Two of the actuators in a robot arm have leads that tug at their plugs as the arm turns, and this is the rear half of the collar that keeps those plugs in; 600 a year, indoors. From the actuator's back face and axis, the case is 56 mm across, up to two angled plugs stand opposite each other on the x axis, 14 wide, from 2.8 to 10 mm forward and reaching 34 mm out, and small service sockets sit on the y axis, 5 mm forward, and must stay accessible. The front half meets this one 10 mm forward, with four M3 screws at (±32.5, ±10.5) that enter 5 mm; screw tips end flush with the back face behind, and a neighbour passes just outside a cone of 36 mm radius at the back face and 40 mm at 7 mm forward.

The plugs must not back out, so the collar puts a wall just outside each: a pocket 14.4 mm wide, ending 0.2 mm beyond the plug. It is an ABS ring with a 56.4 mm bore and a 3.3 mm wall, with a 28 mm wide ear over each plug out to 39 mm radius.

The ears' rear edges are bevelled 4 mm over 7 to clear the passing neighbour. That slope is steep enough to print on its back without support. The ring starts 0.4 mm off the back face, clear of the screw tips. Heat-set inserts in 4 mm holes take the screws, since schools will open this joint more than once. Trapezoid windows, 26 mm wide at the joint, reach the service sockets; they are open at the top, so nothing has to be bridged.

The part in build123d (millimetres):

```python
"""Collar seat."""

import math
from collections import namedtuple
from build123d import *

INSERT_D = 4
INSERT_L = 4
PRINT_GAP = 0.2
Actuator = namedtuple("Actuator", "name d length")
SMALL = Actuator("Small actuator", 56, 45)
SOCKET_W = 14
SOCKET_H = 5.4
SOCKET_Z = 5.5
PLUG_HEAD = 6
PLUG_TOP = 4.5
COLLAR_LIFT = 0.4
RING_D, EAR_R, RING_WINDOW = 63, 39, (26, 14)  # the trapezoid windows over the service sockets: wide at the seam, narrow at the actuator's back
SEAT_H = SOCKET_Z + PLUG_TOP
SEAT_WINDOW_Z = 3.4
CLAMP_FLOOR = 3
EAR_W = 28
EAR_BEVEL = (4, 7)
EAR_SCREW = (32.5, 10.5)
UP = (Align.CENTER, Align.CENTER, Align.MIN)
DOWN = (Align.CENTER, Align.CENTER, Align.MAX)
Round = namedtuple("Round", "x y r")  # a circle that an outline wraps, anticlockwise


def contour(*nodes):
    """An anticlockwise outline through corners (x, y), rounded corners (x, y, r) and round the circles Round(x, y, r)."""
    spots = [Vector(n[0], n[1]) for n in nodes]
    radii = [n.r if isinstance(n, Round) else 0 for n in nodes]
    runs = []
    for i in range(len(nodes)):
        k = (i + 1) % len(nodes)
        gap = spots[k] - spots[i]
        way = gap.normalized().rotate(Axis.Z, -math.degrees(math.asin((radii[k] - radii[i]) / gap.length)))
        out = Vector(way.Y, -way.X)
        runs.append([spots[i] + out * radii[i], spots[k] + out * radii[k], way])
    arcs = []
    for i, node in enumerate(nodes):
        before, after = runs[i - 1], runs[i]
        if len(node) == 3 and not isinstance(node, Round):
            back = node[2] * math.tan(math.radians(before[2].get_angle(after[2])) / 2)
            before[1], after[0] = before[1] - before[2] * back, after[0] + after[2] * back
        arcs.append(Edge.make_tangent_arc(before[1], before[2], after[0]) if len(node) == 3 else None)
    return Face(Wire([e for arc, run in zip(arcs, runs) for e in (arc, Edge.make_line(run[0], run[1])) if e]))


def mirrored(nodes, axis):
    """Nodes followed by their mirror image across "x" or "y"."""
    return [*nodes, *(Round(*m) if isinstance(n, Round) else m for n in reversed(nodes) for m in [(n[0], -n[1], *n[2:]) if axis == "x" else (-n[0], *n[1:])])]


def across(face, half, mode=Mode.ADD):
    """A side outline (x, z), drawn through from -half to half in y."""
    extrude(Plane.XZ * face, half, both=True, mode=mode)


def upright(face, z0, z1, mode=Mode.ADD):
    extrude(Pos(0, 0, z0) * face, z1 - z0, dir=(0, 0, 1), mode=mode)


def block(x0, x1, y0, y1, z0, z1, mode=Mode.ADD):
    with Locations((x0, y0, z0)):
        Box(x1 - x0, y1 - y0, z1 - z0, align=Align.MIN, mode=mode)


def disc(d, z0, z1, mode=Mode.ADD):
    with Locations((0, 0, z0)):
        Cylinder(d / 2, z1 - z0, align=UP, mode=mode)


def turned(points, mode=Mode.ADD):
    """A profile (radius, z), revolved about z."""
    revolve(Plane.XZ * contour(*points), Axis.Z, mode=mode)


def holes(seats, d, depth, start=0):
    """A seat is a place on a face with its z pointing out of the work."""
    with Locations(*[s * Pos(0, 0, -start) for s in seats]):
        Cylinder(d / 2, depth, align=DOWN, mode=Mode.SUBTRACT)


EAR_SEATS = [Pos(a * EAR_SCREW[0], b * EAR_SCREW[1], SEAT_H + CLAMP_FLOOR) for a in (-1, 1) for b in (-1, 1)]


def ring_windows(seam, narrow):
    """A trapezoid window through each side of a ring, square to its ears and open at the seam."""
    across(contour(*mirrored([(RING_WINDOW[0] / 2, seam), (RING_WINDOW[1] / 2, narrow, 2.5)], "y")), RING_D, Mode.SUBTRACT)


PLUG_ROOM, PLUG_REACH = SOCKET_W / 2 + PRINT_GAP, SMALL.d / 2 + PLUG_HEAD + PRINT_GAP


def collar_plan():
    """A ring round a small actuator, with a straight-sided and crowned ear over each plug."""
    with BuildSketch() as plan:
        Circle(EAR_R)
        Rectangle(2 * EAR_R + 2, EAR_W, mode=Mode.INTERSECT)
        fillet(plan.vertices().filter_by(lambda v: abs(v.Y) > 1), 2)
        Circle(RING_D / 2)
        fillet(plan.vertices().filter_by(lambda v: abs(v.Y) > 1 and abs(v.X) < RING_D / 2), 1.5)
    return plan.sketch.face()


with BuildPart() as seat:  # z = 0 is the actuator's back
    upright(collar_plan(), COLLAR_LIFT, SEAT_H)
    turned([(EAR_R - EAR_BEVEL[0], 0), (EAR_R + EAR_BEVEL[0], 0), (EAR_R + EAR_BEVEL[0], 2 * EAR_BEVEL[1])], Mode.SUBTRACT)  # bevels the ears' rear edges, clear of the passing neighbour
    disc(SMALL.d + 2 * PRINT_GAP, 0, SEAT_H, Mode.SUBTRACT)
    block(-PLUG_REACH, PLUG_REACH, -PLUG_ROOM, PLUG_ROOM, SOCKET_Z - SOCKET_H / 2 - PRINT_GAP, SEAT_H, Mode.SUBTRACT)
    ring_windows(SEAT_H, SEAT_WINDOW_Z)
    holes(EAR_SEATS, INSERT_D, INSERT_L + 2, CLAMP_FLOOR)

result = seat.part
```
